The deck is the floor between a serving robot's base and its tray frame. Origin at its centre, x forward, mm; 2,000 a year.
- Below: M8 posts (95, ±92), (−222, ±112); M5 damper hangers (20 and 40, ±140.8); M4 charging bracket (−20.3, −202.4), (−56.2, −200.7); M4 stop bracket (−226, ±39); M3 base covers (±108, ±195).
- Above: M8 pillar ports (±245, ±55); M4 rails (±140, ±214), (0, ±232); load cell with M6 (−53, ±7.5), 3 mm pins (−44, 0), (−61, 0), M5 overload screw (40, 0); M5 tray stops (±70, ±130).
- Passing through: pillar cables (±249, 0); cell lead (−92, 0); light lead (−260, 86); 16 mm hoses (−172, ±199); a fitter's hand each side.
- Loads: front pillar 200 N and 25 N m; rear 400 N and 60 N m.
- Room: 530 × 515, rounded and bowed. Damp from spills.

Nearly everything here is a hole in the right place, so the deck is one flat plate, laser-cut from S235, then tapped, reamed and powder coated, with the threads and pin holes plugged. A coat of 0.08 mm would close a 3.02 mm hole to 2.86 mm, too tight for its pin.

The rear pillar, 23 mm behind its posts, decides the thickness. 400 N × 23 mm plus 60 N m makes 69 N m. On 4.76 mm sheet, counting only 200 mm of the width, that gives 69,000 / 755 = 91 MPa against 235. The plate also holds six pitches of an M5 thread, so stops, rails and brackets need no nuts.

Posts, pillars and hangers get clearance holes, because their threads are in the other part. The two pin holes are reamed to 3.02 mm to keep the tray square.

Cable slots lie under the pillars, and the light lead's slot opens at the rear edge. Two rounded openings, 60 × 110 mm at (−25, ±128), let a hand reach the plugs below. The outline follows the base's bowed sides and stays 14 mm inside them.

The model, in FreeCAD:

```python
"""Deck."""

import math
import FreeCAD as App
import Part
from FreeCAD import Vector

T48 = 4.76
CLEAR = {3: 3.4, 4: 4.5, 5: 5.5, 6: 6.6, 8: 9}  # ISO 273 clearance holes
HALF_LENGTH, HALF_WIDTH = 275, 267.5
END_R, SIDE_R, CORNER_R = 700, 900, 200
WALL = 3
THIN = 2.5
DECK_TOP = 324
DECK_Z = DECK_TOP - T48
WAIST_IN = 11
TOP_LUGS = [(-108, 195), (108, 195)]
PORT_X, PORT_Z, PORT_IN, PORT_LEAN = -41, 263, 5.3, 13
PORT_DEPTH = 30
FEET_X = (-140, 0, 140)
FOOT_IN = 35
STOP_SCREWS = [(-226, -39), (-226, 39)]
TRAY_L = 460
TRAY_GAP = 1.5
DRAINS = [(-172, -199), (-172, 199)]
HOSE_D = 16
CELL_HOLES = (106, 15)
OVERLOAD_X = 40
DOWEL_X = (44, 61)
DOWEL_FREE = 3.02
CORNER_STOP_SPAN = (140, 260)
CORE_X = TRAY_L / 2 + TRAY_GAP + THIN
CORE_D = 22
BOX_Y = 38
BOX_END = 72
CORE_PORT_X, CORE_PORT_Y = CORE_X + CORE_D / 2, (BOX_Y + BOX_END) / 2
ARM_Y = 150
ARM_BOSS_W = 29.6
STRUT_X = 30
EYE_W = 12
DAMPER_Y = ARM_Y + (ARM_BOSS_W + EYE_W) / 2
POSTS = [(95, -92), (95, 92), (-222, -112), (-222, 112)]
SIDES = (-1, 1)  # right, left


def sin(degrees):
    return math.sin(math.radians(degrees))


def cos(degrees):
    return math.cos(math.radians(degrees))


def grid(width, height, x=0, y=0):
    """The four corners of a hole pattern."""
    return [(x + a * width / 2, y + b * height / 2) for a in SIDES for b in SIDES]


PORT_YAW = math.degrees(math.asin(PORT_X / (SIDE_R - PORT_IN)))
PORT = (App.Placement(Vector(0, SIDE_R - HALF_WIDTH, PORT_Z), App.Rotation(Vector(0, 0, 1), PORT_YAW))
        * App.Placement(Vector(0, PORT_IN - SIDE_R, 0), App.Rotation(Vector(1, 0, 0), 90 - PORT_LEAN)))


def corner_centre(half_length):
    end, side = Vector(half_length - END_R, 0, 0), Vector(0, HALF_WIDTH - SIDE_R, 0)
    span, way = (side - end).Length, (side - end).normalize()
    along = ((END_R - CORNER_R) ** 2 - (SIDE_R - CORNER_R) ** 2 + span**2) / (2 * span)
    return end + way * along + Vector(-way.y, way.x, 0) * math.sqrt((END_R - CORNER_R) ** 2 - along**2)


def plan(offset=0):
    """The robot's outline from above: eight tangent arcs."""
    c = corner_centre(HALF_LENGTH)
    a, b = math.degrees(math.asin(c.y / (END_R - CORNER_R))), math.degrees(math.acos(c.x / (SIDE_R - CORNER_R)))
    arcs = [(HALF_LENGTH - END_R, 0, END_R, -a, a), (c.x, c.y, CORNER_R, a, b),
            (0, HALF_WIDTH - SIDE_R, SIDE_R, b, 180 - b), (-c.x, c.y, CORNER_R, 180 - b, 180 - a)]
    edges = []
    for s in (1, -1):
        for x, y, r, t0, t1 in arcs:
            points = [Vector(s * (x + (r + offset) * cos(t)), s * (y + (r + offset) * sin(t)), 0)
                      for t in (t0, (t0 + t1) / 2, t1)]
            edges.append(Part.Arc(*points).toShape())
    return Part.Face(Part.Wire(edges))


def plan_y(x, offset):
    """How far the plan's side lies out at x."""
    c = corner_centre(HALF_LENGTH)
    if abs(x) < c.x * (SIDE_R + offset) / (SIDE_R - CORNER_R):
        return HALF_WIDTH - SIDE_R + math.sqrt((SIDE_R + offset) ** 2 - x**2)
    return c.y + math.sqrt((CORNER_R + offset) ** 2 - (abs(x) - c.x) ** 2)


FEET = [(x, s * round(plan_y(x, -FOOT_IN))) for s in SIDES for x in FEET_X]
CORNER_STOPS = grid(*CORNER_STOP_SPAN)
HAND_HOLE, HAND_HOLES = (60, 110, 20), [(-25, -128), (-25, 128)]
WAIST_SCREWS = [(x, s * y) for s in SIDES for x, y in TOP_LUGS]
CELL_FIXED = grid(*CELL_HOLES)[:2]
DOWELS_FIXED = [(-x, 0) for x in DOWEL_X]
HANGER_Y, HANGER_HOLES = DAMPER_Y - EYE_W / 2, [(-10, -24), (10, -24)]
HANGER_SCREWS = [(STRUT_X + x, s * (HANGER_Y + y)) for s in SIDES for x, y in HANGER_HOLES]
PORT_TOP = (DECK_Z - PORT_Z + PORT_DEPTH * sin(PORT_LEAN)) / cos(PORT_LEAN)
PORT_FOOT = App.Placement(Vector(0, PORT_TOP, -PORT_DEPTH), App.Rotation(Vector(1, 0, 0), PORT_LEAN - 90))
PORT_FOOT_HOLES = [(-18, 16), (18, 16)]
PORT_SCREWS = [tuple((PORT * PORT_FOOT).multVec(Vector(x, y, 0)))[:2] for x, y in PORT_FOOT_HOLES]
CABLE_SLOT_X = CORE_X + 15
CELL_LEAD_X = -92
RING_LEAD_Y = 86
CABLE_SLOT, LEAD_SLOT = (56, 12), (32, 16)


def holes(*sets):
    """Cylinders for sets (diameter, places); a hole at a thread's own diameter is tapped."""
    return [Part.makeCylinder(d / 2, T48, Vector(x, y, 0)) for d, places in sets for x, y in places]


def slot(length, width, x, y, angle=0):
    """A slot of this overall length, centred at x, y."""
    r = width / 2
    h = length / 2 - r
    a, b, c, d = Vector(-h, -r, 0), Vector(h, -r, 0), Vector(h, r, 0), Vector(-h, r, 0)
    outline = [Part.LineSegment(a, b), Part.Arc(b, Vector(h + r, 0, 0), c),
               Part.LineSegment(c, d), Part.Arc(d, Vector(-h - r, 0, 0), a)]
    face = Part.Face(Part.Wire([e.toShape() for e in outline]))
    face.Placement = App.Placement(Vector(x, y, 0), App.Rotation(Vector(0, 0, 1), angle))
    return face.extrude(Vector(0, 0, T48))


def rounded_box(width, height, radius, x, y):
    """A box with rounded upright edges, centred at x, y."""
    box = Part.makeBox(width, height, T48, Vector(x - width / 2, y - height / 2, 0))
    return box.makeFillet(radius, [e for e in box.Edges if e.BoundBox.ZLength > T48 / 2])


deck = plan(-WAIST_IN - WALL).extrude(Vector(0, 0, T48))
cuts = [slot(*CABLE_SLOT, s * CABLE_SLOT_X, 0, 90) for s in SIDES]  # cables into the pillars
cuts.append(slot(*LEAD_SLOT, CELL_LEAD_X, 0))
cuts.append(slot(40, 12, -260, RING_LEAD_Y))
cuts += [rounded_box(*HAND_HOLE, x, y) for x, y in HAND_HOLES]  # the tray roofs them
cuts += holes((CLEAR[8], POSTS + grid(2 * CORE_PORT_X, 2 * CORE_PORT_Y)), (CLEAR[6], CELL_FIXED), (CLEAR[5], HANGER_SCREWS), (5, CORNER_STOPS + [(OVERLOAD_X, 0)]),
              (4, FEET + PORT_SCREWS + STOP_SCREWS), (CLEAR[3], WAIST_SCREWS), (HOSE_D + 1, DRAINS), (DOWEL_FREE, DOWELS_FIXED))

result = deck.cut(cuts)
Part.show(result)
```
